This block is the hinge at the bottom of an electric cylinder that carries a moving cockpit. It swings a few degrees on a fixed 25 mm pin between two steel cheeks 152.4 mm apart, in two flanged bushes (28 mm outside, 20 mm long in the block, flange 1.5 mm) with a 1 mm shim beside each; the cylinder's 95.25 mm wide drive case sits on a flat face 25 mm above the pin's axis, held by four M8 bolts on a 78 mm square that come up from below, and a steel tie plate lies 32 mm below the axis. The leg pushes with up to 5.7 kN, and 800 N may act sideways, along the pin, 1405 mm above it; 300 blocks a year.

Side load rules here, so the bushes go as far apart as the cheeks allow. Taking flanges, shims and 0.2 mm of play from 152.4 mm leaves a block 147.2 mm wide, with the bushes' middles 127 mm apart. Each then sees 800 x 1405 / 127 = 8.8 kN, one pressed up and the other down, and the thrust adds 2.9 kN to one of them: 11.7 kN on 25 x 20 mm, or 23 MPa.

I mill it from 6061 flat bar, 95.25 mm deep to match the case and 50 mm high, which leaves 11 mm above and below the 28 mm bore. The bush seats are bored from both sides in line, with a small lead-in for pressing, and the ends are faced to width.

Only 7 mm remains between the block and the tie plate, less than an M8 head. The heads therefore sink into 14 mm counterbores, 9 mm deep. These stay about 22 mm clear of the pin's bore.

CAD program (build123d, mm):

```python
"""Leg foot."""

from build123d import *

CLEARANCE = {3: 3.4, 4: 4.5, 5: 5.5, 6: 6.6, 8: 9, 10: 11, 12: 13.5}
LEAD_IN = 0.5  # chamfer of bores and pilots
SPOKE_W = 152.4
BLOCK = 95.25
FOOT_HALF = 25
TIE = 39
SINK_D = 14
SINK_DEEP = 9
PIN_BUSH_D = 28
PIN_BUSH_FLANGE = 1.5
SHIM_T = 1
END_PLAY = 0.2
FOOT_W = SPOKE_W - END_PLAY - 2 * (PIN_BUSH_FLANGE + SHIM_T)
EX = Vector(1, 0, 0)
EZ = Vector(0, 0, 1)
HANDS = (-1, 1)  # left, right


def corners(x, y):
    return [(x, y), (-x, y), (-x, -y), (x, -y)]


def handed(points, hand):
    return [(hand * p[0], *p[1:]) for p in points]


def spot(point, out):
    """The place at point whose z axis looks along out, away from the material."""
    return Location(Plane(Vector(point), z_dir=Vector(out)))


def outline(points, corner=0):
    with BuildSketch() as sketch:
        Polygon(*points, align=None) if sum(a[0] * b[1] - b[0] * a[1] for a, b in zip(points, [*points[1:], points[0]])) > 0 else Polygon(*points[::-1], align=None)
        if corner:
            fillet(sketch.vertices(), corner)
    return sketch.sketch


def turned(profile):
    """A round piece from its half section (r, z)."""
    with BuildPart() as piece:
        revolve(Plane.XZ * outline(profile), axis=Axis.Z)
    return piece.part


def lead_in(d, inside=True):
    """The cutter for the chamfer on a bore's mouth, or round a pilot's end, at z = 0."""
    r = d / 2
    return turned([(r + LEAD_IN, 0), (r - 1, 0), (r - 1, -LEAD_IN - 1)] if inside else [(r - LEAD_IN, 0), (r + 1, 0), (r + 1, -LEAD_IN - 1)])


ALONG_X = Rot(0, 90, 0)


def pairs(points, out=EZ):
    """Places on the left and on the right, each the other's mirror image."""
    return [spot(p, handed([tuple(out)], hand)[0]) for hand in HANDS for p in handed(points, hand)]


with BuildPart() as foot:
    Box(FOOT_W, BLOCK, 2 * FOOT_HALF)
    with Locations(ALONG_X):
        Hole(PIN_BUSH_D / 2)  # H7
    with Locations(*pairs([(FOOT_W / 2, 0, 0)], EX)):
        add(lead_in(PIN_BUSH_D), mode=Mode.SUBTRACT)
    with Locations(*[spot((x, y, -FOOT_HALF), -EZ) for x, y in corners(TIE, TIE)]):
        CounterBoreHole(CLEARANCE[8] / 2, SINK_D / 2, SINK_DEEP)

result = foot.part
```
